Design the driven pulley for a robot's base joint. A motor pulley with 25 teeth, HTD 5M, drives it through a 12 mm belt, and it must turn 1.6 times slower.

It goes on a reducer's hollow input shaft: 45 outside, 36 bore, six M3 threads on a 40.5 circle in the end face. Take that end face as datum. The belt's middle lies 4 back from it, toward the reducer, whose housing begins 25.5 back. A fixed plate lies 5.5 beyond the end face, with a 51 mm opening round the shaft. A cable liner about 33 across passes through the shaft and out beyond. The motor pulley guides the belt on the edge away from the reducer.

Peak torque is 10 Nm, at up to 3,750 rpm, reversing. Low inertia helps. 1,000 a year.

A ratio of 1.6 on 25 teeth makes 40, which gives a pitch diameter of 63.7 and 62.5 over the tips. Aluminium 6061 keeps the inertia low. The blank is turned, and the grooves and holes are then milled and drilled.

The shaft is hollow and must stay open, so there is no end screw. A 3 mm web at the pulley's end lies on the shaft's end face, held by the six M3 screws. Its 35.5 opening passes the cable liner. The web ends 2.5 short of the fixed plate, and the screw heads stand in the plate's opening.

The 45 bore centres the pulley on the shaft, and 6.6 of metal remains under the grooves. The toothed face is 14 wide for the 12 belt. One flange, 2.5 high, stands on the reducer side, as the other pulley guides the opposite edge.

The model, in build123d:

```python
"""J1 reducer pulley. Its end toward the reducer lies on z = 0, and z points away from the reducer; the shaft's end face, the brief's datum, is at z = 17."""

import math
from collections import namedtuple
from build123d import *

def ring(pcd, count, first=0.0, about=(0, 0)):
    """A bolt circle: count holes from the angle first, or holes at the angles listed."""
    angles = [first + 360 * k / count for k in range(count)] if isinstance(count, int) else count
    return [(about[0] + pcd / 2 * math.cos(math.radians(a)), about[1] + pcd / 2 * math.sin(math.radians(a))) for a in angles]


AXIS = (0, 0)
LEAD_IN = 0.5
PITCH = {2.5: 0.45, 3: 0.5, 4: 0.7, 5: 0.8, 6: 1.0, 10: 1.0, 16: 1.5}  # M10 and M16 are fine threads
CLEAR = {2.5: 2.9, 3: 3.4, 4: 4.5, 5: 5.5, 6: 6.6, 10: 11}
ShaftEnd = namedtuple("ShaftEnd", "key length seat way m screw washer_d washer_t")
SHAFT_END = {8: ShaftEnd(3, 8, 1.8, 1.4, 3, 6, 12, 1), 14: ShaftEnd(5, 14, 3, 2.3, 5, 10, 20, 1.5), 19: ShaftEnd(6, 16, 3.5, 2.8, 5, 10, 25, 2)}
Hat = namedtuple("Hat", "d case_pcd case_m case_n out_d out_pcd out_m out_n boss flange length wave shaft bore shaft_m o_ring")
HAT32 = Hat(142, 132, 5, 12, 115, 100, 5, [90 * k + a for k in range(4) for a in (-22.5, 0, 22.5)], 16, 20, 42, 80, 45, 36, 3, 108)
Belt = namedtuple("Belt", "pitch motor_teeth teeth centres width back cord face")
J1_BELT = Belt(5, 25, 40, 75.3, 12, 1.6, 0.57, 14)
HTD_GROOVE, HTD_FLANK = {5: (2.16, 1.56, 0.5), 3: (1.28, 0.91, 0.3)}, 7  # HTD pulley groove by pitch (JB/T 7512.2): depth, root radius, tip radius; degrees by which each flank flares
PULLEY_FLANGE, PULLEY_RIM, PULLEY_WEB = 1, 2.5, 3
Pulley = namedtuple("Pulley", "belt teeth bore hub_d hub hollow", defaults=(None,))  # keyed, or screwed by its web to the end of that unit's hollow shaft
J1_PULLEY = Pulley(J1_BELT, J1_BELT.teeth, HAT32.shaft, 54, 5, HAT32)
FAR = 600
Seat = namedtuple("Seat", "name side at d floor top lead", defaults=(None,))  # a bore or round face; lead: the level of its chamfered mouth
Sunk = namedtuple("Sunk", "name side at d floor top through end")  # a bore deep in a fork, with a lead-in, and a smaller one through its floor as far as end
Groove = namedtuple("Groove", "name side at inner outer floor top")  # a ring groove in a face
Flat = namedtuple("Flat", "name side box floor top r")
Ends = namedtuple("Ends", "name side box floor top r")  # the two ends of a bar, milled to that box with round corners
Slot = namedtuple("Slot", "name side at d length angle floor top")  # a short slot for a dowel of that diameter
Holes = namedtuple("Holes", "name side points d top depth kind", defaults=("tap",))
Slant = namedtuple("Slant", "angle seat")  # a seat that is turned about x
Jig = namedtuple("Jig", "place d depth kind")  # a hole drilled in a jig, down the z of its place
WAY = {"+X": Vector(1, 0, 0), "-X": Vector(-1, 0, 0), "+Y": Vector(0, 1, 0), "-Y": Vector(0, -1, 0), "+Z": Vector(0, 0, 1), "-Z": Vector(0, 0, -1)}


def sign(side):
    return 1 if side[0] == "+" else -1


def spot(side, place, level):
    k = "XYZ".index(side[-1])
    return Vector(*place[:k], level, *place[k:])


def on(side, place, level, angle=0):
    """A location whose z looks to that side, and whose x lies at that angle among the two other coordinates."""
    return Plane(spot(side, place, level), spot(side, ring(2, 1, angle)[0], 0), WAY[side]).location


def rod(axis, place, d, a, b):
    return Solid.make_cylinder(d / 2, abs(b - a), Plane(on("+" + axis[-1], place, min(a, b), 50)))


def cone(side, place, d, level, length, angle):
    """From d at that level toward the side, widening by the angle."""
    return Solid.make_cone(d / 2, d / 2 + length * math.tan(math.radians(angle)), length, Plane(on(side, place, level, 50)))


def outline(axis, box, level, r=0):
    u0, v0, u1, v1 = box
    face = Face(Wire.make_polygon([spot(axis, p, level) for p in ((u0, v0), (u1, v0), (u1, v1), (u0, v1))]))
    return face.fillet_2d(r, face.vertices()) if r else face


def block(axis, box, a, b, r=0):
    return Solid.extrude(outline(axis, box, a, r), spot(axis, AXIS, b - a))


def around(place, size):
    return (place[0] - size[0] / 2, place[1] - size[1] / 2, place[0] + size[0] / 2, place[1] + size[1] / 2)


def half_section(profile):
    """The sketch of a turned piece, from (radius, z) corners."""
    return Face(Wire.make_polygon([(r, 0, z) for r, z in profile]))


def hole(d, depth, kind, above=0.5):
    """A drilled, tapped or reamed hole down from the origin, with the drill's point."""
    steps = [(d / 2, above), (d / 2, -depth)]
    if kind == "tap":
        core = (d - PITCH[d]) / 2
        steps += [(core, -depth), (core, -depth - 2 * PITCH[d])]
    elif kind == "ream":
        steps += [(d / 2 - 0.1, -depth), (d / 2 - 0.1, -depth - 1)]
    return Solid.revolve(half_section([(0, above), *steps, (0, steps[-1][1] - 0.6 * steps[-1][0])]), 360, Axis.Z)


def lead_in(bore, mouth):
    return cone(bore.side, bore.at, bore.d - 2 * LEAD_IN, mouth - 2 * sign(bore.side) * LEAD_IN, 2 * LEAD_IN + 0.1, 45)


def machine(features):
    """Takes the features off the part that is being built: faces and bores one by one, then all holes."""
    holes = []
    for f in features:
        if isinstance(f, Jig):
            holes.append(f.place * hole(f.d, f.depth, f.kind, 1.5))
        elif isinstance(f, Holes):
            holes += [on(f.side, p, f.top) * hole(f.d, f.depth, f.kind) for p in f.points]
        elif isinstance(f, Flat):
            add(block(f.side, f.box, f.floor, f.top, f.r), mode=Mode.SUBTRACT)
        elif isinstance(f, Slot):
            with BuildSketch(on(f.side, f.at, f.floor, f.angle)) as plan:
                SlotOverall(f.length, f.d)
            extrude(plan.sketch, abs(f.top - f.floor), mode=Mode.SUBTRACT)
        elif isinstance(f, Slant):
            add(Rot(f.angle, 0, 0) * rod(f.seat.side, f.seat.at, f.seat.d, f.seat.floor, f.seat.top), mode=Mode.SUBTRACT)
        elif isinstance(f, Groove):
            add(rod(f.side, f.at, f.outer, f.floor, f.top) - rod(f.side, f.at, f.inner, f.floor, f.top), mode=Mode.SUBTRACT)
        elif isinstance(f, Ends):
            add(block(f.side, around(AXIS, (FAR, FAR)), f.floor, f.top) - block(f.side, f.box, f.floor, f.top, f.r), mode=Mode.SUBTRACT)
        else:
            add(rod(f.side, f.at, f.d, f.floor, f.top), mode=Mode.SUBTRACT)
            if isinstance(f, Sunk):
                add([rod(f.side, f.at, f.through, f.end, f.floor), lead_in(f, f.top)], mode=Mode.SUBTRACT)
            elif isinstance(f, Seat) and f.lead is not None:
                add(lead_in(f, f.lead), mode=Mode.SUBTRACT)
    if holes:
        add(holes, mode=Mode.SUBTRACT)


def tip_radius(belt, teeth):
    return belt.pitch * teeth / (2 * math.pi) - belt.cord


def shaft_holes(u):
    return ring((u.shaft + u.bore) / 2, 6)


def keyway(d, a, b):
    """In a hub on that shaft, on the +x side."""
    end = SHAFT_END[d]
    return block("Z", (0, -end.key / 2, d / 2 + end.way, end.key / 2), a, b)


def pulley_length(p):
    return p.hub + PULLEY_FLANGE + p.belt.face


def pulley_profile(p):
    bore, tip, teeth, end = p.bore / 2, tip_radius(p.belt, p.teeth), p.hub + PULLEY_FLANGE, pulley_length(p)
    mouth = [(p.hollow.bore / 2 - 0.25, end), (p.hollow.bore / 2 - 0.25, end - PULLEY_WEB), (bore, end - PULLEY_WEB)] if p.hollow else [(bore + 0.3, end), (bore, end - 0.3)]
    return [(bore + 0.3, 0), (p.hub_d / 2, 0), (p.hub_d / 2, p.hub), (tip + PULLEY_RIM, p.hub), (tip + PULLEY_RIM, teeth), (tip, teeth), (tip, end - 0.3), (tip - 0.3, end), *mouth, (bore, 0.3)]


def web_holes(p):
    return Holes("shaft screws", "+Z", shaft_holes(p.hollow), CLEAR[p.hollow.shaft_m], pulley_length(p), PULLEY_WEB + 0.5, "drill")


def groove_side(p, offset=0.0):
    """One side of the groove on +x, so far off the metal: its bottom, both ends of the flank, the end of the tip radius; and the centres of the root and tip radii."""
    (depth, root, corner), tip = HTD_GROOVE[p.belt.pitch], tip_radius(p.belt, p.teeth)
    along, across = (Vector(v) for v in ring(2, (HTD_FLANK, HTD_FLANK + 90)))
    low = Vector(tip - depth + root, 0)
    start = low + across * (root + corner)
    high = start + along * (math.sqrt((tip - corner) ** 2 - start.dot(across) ** 2) - start.dot(along))
    points = low - Vector(root - offset, 0), low + across * (root - offset), high - across * (corner + offset), high.normalized() * (tip + offset), low, high
    return [(v.X, v.Y) for v in points]


def pulley_groove(p):
    bottom, foot, head, land, _, _ = groove_side(p)
    _, root, corner = HTD_GROOVE[p.belt.pitch]
    with BuildSketch() as groove:
        with BuildLine():
            RadiusArc(bottom, foot, root)
            Line(foot, head)
            RadiusArc(head, land, -corner)
            Polyline(land, (land[0] + 1, land[1]), (land[0] + 1, 0))
            mirror(about=Plane.XZ)
        make_face()
    return groove.sketch


p = J1_PULLEY

groove = pulley_groove(p)
with BuildPart() as part:
    revolve(half_section(pulley_profile(p)), Axis.Z)
    with BuildSketch(Plane.XY.offset(p.hub + PULLEY_FLANGE)):
        with PolarLocations(0, p.teeth):
            add(groove)
    extrude(amount=p.belt.face, mode=Mode.SUBTRACT)
    if p.hollow:
        machine([web_holes(p)])
    else:
        add(keyway(p.bore, 0, pulley_length(p)), mode=Mode.SUBTRACT)

result = part.part
```
